This small circuit board measures warmth for a classroom robot: pupils unhook it from a shelf inside the robot, connect it by crocodile clips and hang it back afterwards. The shelf is a 1 mm sheet with a 10 mm long, 1.6 mm wide slot, open to the rear; its closed end lies 20.3 mm in front of a door, and a 3 mm hole lies 7.5 mm in front of that end. Neighbouring boards hang 27 mm to each side. It carries a thermistor with legs 2.54 mm apart and three leads of its own, 1.5 mm thick, which pupils will tug. It also needs 3 V, signal and ground points for clips with 9 mm wide boots and for 4 mm plugs. One per robot, 10,000 a year.

The board hangs edge-on, so its depth comes from the shelf: 30 mm leaves 0.3 mm to the door. It is 34 mm high, cut from 1 mm FR4 by the usual board routing and drilling.

A 1.6 mm slot, straight for 10 mm from the front edge, crosses the shelf's own slot, which keeps the board pointing to the rear. Its weight keeps it upright from side to side: with 0.6 mm of play in the slots, it can swing about 26° to either side when the robot is carried. A nib stands 0.5 mm up from the slot's lower side, to catch in the shelf's hole and keep the board from sliding out. On the upper side it would hardly hold: the board's middle lies 5 mm behind the closed end of the shelf's slot, so its rear sinks until the 0.6 mm of play is used up over 10 mm. At the nib, 7.5 mm in front of that end, this is a lift of 0.45 mm, which would leave only 0.05 mm in the hole. On the lower side the nib clears the shelf by 0.1 mm while the board is level, and the same tilt presses it about 0.35 mm up into the hole. The board's rear must then be lifted before it slides out.

Three 4 mm rings lie along the lower edge. At 10.16 mm pitch, clips with 9 mm boots sit side by side with about 1 mm between them.

Each lead is soldered in a 0.7 mm hole and threaded through a 2 mm hole 9 mm below it. The 1.5 mm lead would slide there, so it must be knotted between the two holes; the knot is at least 3 mm thick and can't pass. A tug then pulls on the board and not on the solder.

The thermistor's two 0.8 mm holes lie in the rear half, away from the slot and the leads. Alone it gives no voltage to measure: the signal would stand at 3 V, warm or cold. So the thermistor goes from 3 V to signal, and a fixed 10 kΩ surface-mount resistor from signal to ground. With a thermistor of 10 kΩ at 25 °C, the signal is 1.5 V there and rises with warmth. The resistor is soldered below the thermistor, on the same face, and needs no hole.

CAD program (CadQuery, mm):

```python
"""Temperature board, drawn flat from the middle of one face: x to the rear and y up as it hangs. The closed end of the shelf's slot lies at x = -5."""

import cadquery as cq

T = 1
SLOT_W = T + 0.6
FINGER_PITCH = 1.27
RING_HOLE = 4
SENSOR_W, SENSOR_H, SENSOR_T = 30, 34, 1
LAP_Y, LAP_L = 13, 10  # the slot by which a sensor hangs on the rack's shelf: its upper side and its straight length
NIB_IN, NIB_R, NIB_H = 2.5, 1.5, 0.5  # a nib on the slot's lower side, which the board's tilt presses up into a hole in the shelf
SENSOR_RINGS = [(n * 8 * FINGER_PITCH, -13) for n in (-1, 0, 1)]  # 3 V, signal, GND
ELEMENT_AT = (7, 5)  # the surface-mount resistor below it, from signal to ground, needs no hole
ELEMENT_HOLE = 0.8
BEAD_PITCH = 2.54
BEAD_LEGS = [(0, -BEAD_PITCH / 2), (0, BEAD_PITCH / 2)]
LEAD_PADS, PAD_HOLE = [(-12 + 4 * n, 5) for n in range(3)], 0.7
GRIP_DROP, GRIP_HOLE = 9, 2  # each lead is threaded through a hole under its pad, where its knot takes the pull
legs = BEAD_LEGS

board = (
    cq.Workplane("XY")
    .box(SENSOR_W, SENSOR_H, SENSOR_T, centered=(True, True, False))
    .edges("|Z")
    .fillet(T)
    .moveTo(-SENSOR_W / 2, LAP_Y - SLOT_W / 2)
    .slot2D(2 * LAP_L + SLOT_W, SLOT_W)
    .cutBlind(SENSOR_T)
    .moveTo(NIB_IN - SENSOR_W / 2, LAP_Y - SLOT_W - NIB_R + NIB_H)
    .circle(NIB_R)
    .extrude(SENSOR_T)
    .pushPoints(SENSOR_RINGS)
    .circle(RING_HOLE / 2)  # for clips and 4 mm banana plugs
    .cutBlind(SENSOR_T)
    .pushPoints([(ELEMENT_AT[0] + x, ELEMENT_AT[1] + y) for x, y in legs])
    .circle(ELEMENT_HOLE / 2)
    .cutBlind(SENSOR_T)
    .pushPoints(LEAD_PADS)
    .circle(PAD_HOLE / 2)
    .cutBlind(SENSOR_T)
    .pushPoints([(x, y - GRIP_DROP) for x, y in LEAD_PADS])
    .circle(GRIP_HOLE / 2)
    .cutBlind(SENSOR_T)
)

result = board
```
